- Job: the low outer rail on each flank of a welded robot frame. It takes the forces of a hinged wing.
- Fits between the flat faces of two 25 mm square aluminium posts, 635 mm apart. Datum: its front end.
- Welded to its inner face, flush with its top: a plate 50 long and 8 thick, centred at 50 mm, and a 2 mm tray from 80 to 395 mm.
- Welded on top: a 20 mm bollard at 285 mm and a 25 mm square post from 610 to 635 mm.
- When the wing is caught, the plate pushes 1.2 kN sideways and 1.6 kN vertically.
- When the wing swings open, its rope pulls the bollard forward with 500 N and sideways with 290 N.
- Indoor use, bare metal.
- Two a year.

Everything around this rail is welded aluminium, so it is sawn from 6061 tube, 25 mm square to match the posts.

The wall follows from the plate. Both its forces act 50 mm from the front end, and their bending adds up at one corner: 2.8 kN x 50 x 585 / 635 = 129 N m. With a 3 mm wall the section modulus is 1735 mm³, which gives 74 MPa, or about 80 with the vent hole allowed for. Beside a weld 6061 keeps roughly 100 MPa of its yield. A 1.5 mm wall would see over 120 and give way. The rope is milder: its sideways pull gives 290 N x 285 x 350 / 635 = 46 N m, or 26 MPa.

Both ends are square and butt against flat posts, so the last weld would seal the tube. A 3.2 mm hole in the underside lets the hot gas out.

The part in CadQuery (millimetres):

```python
"""Base side rail."""

import cadquery as cq

TUBE, WALL, TUBE_R, VENT = 25, 3, 1, 3.2
LENGTH = 685
SIDE_SPAN = LENGTH - 2 * TUBE

bore = cq.Workplane("YZ").rect(TUBE - 2 * WALL, TUBE - 2 * WALL).extrude(SIDE_SPAN)
vent = (
    cq.Workplane("XY", origin=(2 * TUBE, 0, -TUBE / 2))
    .circle(VENT / 2)
    .extrude(WALL + 1)
)

result = (
    cq.Workplane("YZ")
    .rect(TUBE, TUBE)
    .extrude(SIDE_SPAN)
    .edges("|X")
    .fillet(TUBE_R)
    .cut(bore)
    .cut(vent)
)
```
